A snowmobile's driven pulley needs a central post that joins it to the jackshaft and guides its sliding half. Heights z run outboard from the plane where the pulley halves meet.

- Jackshaft: 1 inch, 15-tooth spline to ANSI B92.1, 16/32, 30 degrees, engaged from z −5 to 35 mm; plain 25.4 mm journal inboard of it.
- A belt adjuster, 32 mm across, enters the outer end by 20 mm.
- Fixed aluminium sheave: 39 mm bore, z −7.5 to 38.5 mm, with a 45 mm counterbore, 2.5 mm deep, on its inboard side. It passes on 300 N m and a tilting moment of 340 N m, at up to 100 °C.
- Two plastic bushes, 37.91 mm bore when fitted, at z −31 to −15 and 76 to 92 mm, slide 28.5 mm inboard and turn, dry. The sliding hub's end starts at z −33.5.
- The shaft's bearing is at z −70 mm.
- 12,000 a year.

Dry plastic bushes need a hard, smooth journal, so the post is 42CrMo4 tube, turned, hardened and ground to 37.78 mm. That leaves 0.13 mm of clearance. It runs from z −63, 1 mm beyond the sliding hub at full travel, to z 87; the outer bush overhangs by 5 mm when the pulley is shut.

The sheave's seat is 39.08 mm, a 0.08 mm press fit over 43 mm, up to a 44 mm collar that fixes its height. Aluminium grows away from steel when hot, so the lower part of the seat is knurled to hold the torque. Two 2 mm undercuts give the grinding wheel its run-out.

The spline is broached right through, which leaves lands in the 25.45 mm pilot. At 300 N m its flanks carry about 27 MPa if all teeth share: 25,200 N on 15 x 40 x 1.55 mm. The outer mouth is bored to 33 mm for the adjuster.

The part in CadQuery (millimetres):

```python
"""Post."""

from math import acos, cos, degrees, pi, radians, sin, tan
import cadquery as cq

STROKE = 28.5
HUB_Z = 38.5
BELLY_Z = -10
HUB_END = -33.5
POST_D, POST_TOP, MOUTH_D = 38, 87, 33  # the mouth takes the jackshaft's shimmed belt adjuster
POST_END = HUB_END - STROKE - 1  # the movable sheave stays clear of the shaft's bearing
POST_PLAY = 0.22  # 0.13 is left once the bushes are pressed in
SEAT_D = 39
SEAT_TIGHT = 0.08
COLLAR_D = 44
COLLAR_H = 2.5
SEAT_Z = BELLY_Z + COLLAR_H
POST_BORE, MOUTH_DEPTH, RELIEF_D, RELIEF_W = 26, 20, 37, 2
SPLINE_TEETH, SPLINE_MODULE, SPLINE_SPACE = 15, 25.4 / 16, 2.56  # ANSI B92.1, 16/32 pitch, 30 degrees, flat root side fit
SPLINE_MAJOR, SPLINE_MINOR, SPLINE_Z = 25.9, 22.3, (-5, 35)
PILOT_D, PILOT_RELIEF_D = 25.45, 26.5  # slides on the 1 inch jackshaft, under the belt
PILOT_TOP = SPLINE_Z[0] - 2 - RELIEF_W


def polar(r, angle):
    return r * cos(radians(angle)), r * sin(radians(angle))


def turned(*corners):
    """The solid of an outline of (radius, z) corners."""
    return cq.Workplane("XZ").polyline(corners).close().revolve(360, (0, 0, 0), (0, 1, 0))


def spline_flank(d, side):
    """The point at that diameter on the involute flank of the gap on X."""
    pitch_d, involute = SPLINE_TEETH * SPLINE_MODULE, lambda a: tan(a) - a
    half = SPLINE_SPACE / pitch_d + involute(pi / 6) - involute(acos(pitch_d * cos(pi / 6) / d))
    return polar(d / 2, side * degrees(half))


r, seat, bore, relief, pilot = (POST_D - POST_PLAY) / 2, (SEAT_D + SEAT_TIGHT) / 2, POST_BORE / 2, RELIEF_D / 2, PILOT_D / 2
left, right = [[spline_flank(d, side) for d in (SPLINE_MINOR - 0.4, 24, SPLINE_MAJOR)] for side in (1, -1)]
gap = (
    cq.Workplane("XY")
    .moveTo(*left[0])
    .threePointArc(left[1], left[2])
    .lineTo(*right[2])
    .threePointArc(right[1], right[0])
    .close()
    .extrude(POST_TOP, both=True)
)

part = turned(
    (pilot + 1, POST_END), (r - 1, POST_END), (r, POST_END + 1), (r, BELLY_Z), (COLLAR_D / 2, BELLY_Z), (COLLAR_D / 2, SEAT_Z), (seat, SEAT_Z),
    (seat, HUB_Z - 3), (r, HUB_Z - 1), (r, POST_TOP - 1), (r - 1, POST_TOP), (MOUTH_D / 2, POST_TOP), (MOUTH_D / 2, POST_TOP - MOUTH_DEPTH),
    (bore, POST_TOP - MOUTH_DEPTH), (bore, SPLINE_Z[1] + 2), (SPLINE_MINOR / 2, SPLINE_Z[1]), (SPLINE_MINOR / 2, SPLINE_Z[0]),
    (pilot - 0.15, PILOT_TOP + RELIEF_W), (PILOT_RELIEF_D / 2, PILOT_TOP + RELIEF_W), (PILOT_RELIEF_D / 2, PILOT_TOP), (pilot, PILOT_TOP), (pilot, POST_END + 1),
)
for z in (BELLY_Z, HUB_Z):  # run-outs for the grinding wheel
    part = part.cut(turned((relief, z), (relief, z - RELIEF_W), (seat + 1, z - RELIEF_W), (seat + 1, z)))

# the broach runs right through, and leaves lands in the pilot
broach = (
    cq.Workplane("XY")
    .polarArray(0, 0, 360, SPLINE_TEETH)
    .eachpoint(lambda loc: gap.val().moved(loc), combine=False)
)
result = part.cut(broach)
```
